We need the plate that a cable tie's head is pulled against, and under which its tail is cut. Put the datum on the centreline, at the plate's underside, where the tail is sheared; x runs rearward, z up.

The strap is up to 9 x 2.5 mm and comes down just behind the datum. The head, 13.5 x 13.8 mm, must stop on top, with 350 N on it. No more than 2.5 mm of stub may remain. The plate is carried by two 1.5 mm steel walls, 14.8 mm apart inside as far as x = 2 and widening to 18 mm at x = 16; their front ends, near x = -4, can be cut to suit. A blade 12.5 mm wide slides along the underside, its edge going from x = 4.1 to -0.9. It hangs on two shoulder rivets at x = 15.5 and 24.5, with 2.9 mm tails. Grit and damp are normal. 20,000 a year.

The plate's thickness becomes the stub, so 1.8 mm of S355 leaves margin under 2.5 mm. A 4 x 10 mm inlet passes the largest strap with 1.5 and 1 mm to spare and still stops the head. Its front edge is the fixed half of the shear, so it is punched sharp, after bending.

Ahead of the inlet the plate widens to a 19.8 mm lip. This lies on the ends of the walls, which locate it and take part of the pull in bearing. Two bends, 37° and 47°, turn it down in front of them.

Behind, the outline follows the walls with 0.1 mm a side, for laser welds through them that leave no bead in the track. The welds end at x = 21. A tongue as wide as the blade runs on to x = 32 and backs it past the second rivet. The rivet holes are 3 mm. All of this suits a progressive die.

CAD program (FreeCAD, mm):

```python
"""Nose plate."""

import FreeCAD as App
import Part
from FreeCAD import Vector
from math import cos, radians, sin, tan


def turned(point, angle, origin=(0, 0)):
    """Where a point (x, z) lies when its frame is raised by angle and set at origin."""
    c, s = cos(radians(angle)), sin(radians(angle))
    return origin[0] + point[0] * c - point[1] * s, origin[1] + point[0] * s + point[1] * c


INLET_L, INLET_W = 4, 10  # passes the largest strap at any slant to 27 degrees
NOSE_W = 17.8  # that head sits between the walls
SHEET = 1.5
CORNER = 0.8
LOWER_W = 21
PIN_STEP = 1  # the hole in which a rivet's tail is set is so much smaller
SHEAR_EDGE = (-64, 2.7)
PLATE_T, PLATE_REAR, PLATE_PLAY = 1.8, 32, 0.1  # its thickness is the length of the stub
LIP_X, LIP_W, LIP_R, LIP_CORNER = -3.4, NOSE_W + 2, 2.7, 1.5
LIP = [(37, 6.7), (47, 3.8)]  # each bend, and the outside length after it
SEAT_X = LIP_X + (LIP_R + PLATE_T) * tan(radians(LIP[0][0] / 2))  # ahead of this the lip lies on the walls' ends, which locate it
TONGUE_X = 21  # the welds end here, and a tongue runs on to guide the blade
NOSE_TAPER = [(-62, NOSE_W / 2, 60), (-48, LOWER_W / 2, 60)]
BLADE_W = 12.5
GUIDES, GUIDE_SLOT = (15.5, 24.5), 4


def outline(rows):
    """A face with a closed outline from rows of (x, y, corner radius)."""
    points = [Vector(x, y, 0) for x, y, _ in rows]
    corners = []
    for i, (point, row) in enumerate(zip(points, rows)):
        radius = row[2]
        if radius:
            back = (points[i - 1] - point).normalize()
            ahead = (points[(i + 1) % len(points)] - point).normalize()
            half = back.getAngle(ahead) / 2
            start = point + back * (radius / tan(half))
            middle = point + (back + ahead).normalize() * (radius / sin(half) - radius)
            end = point + ahead * (radius / tan(half))
            corners.append((start, middle, end))
        else:
            corners.append((point,))
    edges = []
    for i, corner in enumerate(corners):
        edges.append(Part.LineSegment(corners[i - 1][-1], corner[0]).toShape())
        if len(corner) == 3:
            edges.append(Part.Arc(*corner).toShape())
    return Part.Face(Part.Wire(edges))


def plan(rows):
    """A symmetric outline from rows of (x, half the width, corner radius)."""
    return outline(rows + [(x, -y, r) for x, y, r in reversed(rows)])


def plate_section():
    """The nose plate from the side."""
    corner, heading = (LIP_X, PLATE_T), 180
    top, under = [(PLATE_REAR, PLATE_T, 0)], [(PLATE_REAR, 0, 0)]
    for bend, length in LIP:
        top.append((*corner, LIP_R + PLATE_T))
        under.append((*turned((-PLATE_T * tan(radians(bend / 2)), PLATE_T), heading, corner), LIP_R))
        heading += bend
        corner = turned((length, 0), heading, corner)
    section = outline([*top, (*corner, 0), (*turned((0, PLATE_T), heading, corner), 0), *under[::-1]])
    return section.rotated(Vector(0, 0, 0), Vector(1, 0, 0), 90)


def plate_plan(front):
    """The nose plate from above: the lip, out to front, and the flat between the walls."""
    taper = [(x - SHEAR_EDGE[0], half - SHEET - PLATE_PLAY, radius) for x, half, radius in NOSE_TAPER]
    neck, wide = taper[0][1], taper[1][1]
    return plan([
        (front, LIP_W / 2, LIP_CORNER), (SEAT_X, LIP_W / 2, 0), (SEAT_X, neck, 0), (*taper[0][:2], 20), taper[1],
        (TONGUE_X, wide, CORNER), (TONGUE_X, BLADE_W / 2, CORNER), (PLATE_REAR, BLADE_W / 2, CORNER)])


plate = plate_section().translated(Vector(0, LIP_W / 2, 0)).extrude(Vector(0, -LIP_W, 0))
lip_end = min(plate.Faces, key=lambda face: face.CenterOfMass.z)
plate = plate.makeFillet(LIP_CORNER, [edge for edge in lip_end.Edges if edge.BoundBox.YLength < 0.1])
plate = plate.common(plate_plan(-20).translated(Vector(0, 0, -20)).extrude(Vector(0, 0, 40)))

inlet = plan([(0, INLET_W / 2, CORNER), (INLET_L, INLET_W / 2, CORNER)]).extrude(Vector(0, 0, PLATE_T))
guides = [Part.makeCylinder((GUIDE_SLOT - PIN_STEP) / 2, PLATE_T, Vector(x, 0, 0)) for x in GUIDES]

result = plate.cut(inlet).cut(guides).removeSplitter()
Part.show(result)
```
